- Middle support of a cart bed, between two side rails. It also houses a pull-out extension.
- All positions are from the bar's rear end, where a plate closes it.
- It is welded on three cross members, centred at 3, 197 and 442 mm.
- The extension is a 20 mm square tube. Its 8 mm snap button points left at mid-height, 60 mm from its rear end, and must hold it shut and at every 50 mm out to 450 mm.
- A folded handle lies across the bed from 562 mm on; the bar must end before that.
- Worst load: 590 N downward anywhere along it, front end included.
- 10,000 a year, for a cart with a tight factory cost.

The worst place for the 590 N is the front end. I make the bar 545 mm long, which stays 17 mm clear of the folded handle and overhangs the last cross member by 103 mm. That gives 590 × 103 = 61 N·m.

Square tube of 25 x 2 mm has a section modulus of about 1,230 mm³, so the stress is only 50 MPa. Plain S235 is enough, and there is no reason to pay for a stronger grade. The 21 mm bore gives the extension 1 mm of play. The tube must be ordered with its inner weld seam scarfed, as a raised seam can take up that 1 mm and jam the extension.

Ten 10 mm holes in the left wall, from 60 to 510 mm, catch the button. They are 2 mm larger than its head, so it drops in without careful aiming. At full reach 95 mm of the extension is still inside.

The bar is sawn and drilled, then welded in and powder coated with its frame.

The part in CadQuery (millimetres):

```python
"""Centre bar."""

import cadquery as cq

SIZE, WALL, R = 25, 2, 3
CENTRE_L = 545
EXTENSION_STROKE = 450
EXTENSION_STEPS = 9
BUTTON_X = 60
CATCH_HOLE = 10

CENTRE_HOLES = [(BUTTON_X + k * EXTENSION_STROKE / EXTENSION_STEPS, 0) for k in range(EXTENSION_STEPS + 1)]

bore = (
    cq.Workplane("XY")
    .box(CENTRE_L, SIZE - 2 * WALL, SIZE - 2 * WALL, centered=(False, True, True))
    .edges("|X")
    .fillet(R - WALL)
)

# Square tube along +x, with holes in its left side
result = (
    cq.Workplane("XY")
    .box(CENTRE_L, SIZE, SIZE, centered=(False, True, True))
    .edges("|X")
    .fillet(R)
    .cut(bore)
    .copyWorkplane(cq.Workplane("XZ"))
    .pushPoints(CENTRE_HOLES)
    .circle(CATCH_HOLE / 2)
    .cutBlind(-SIZE)
)
```
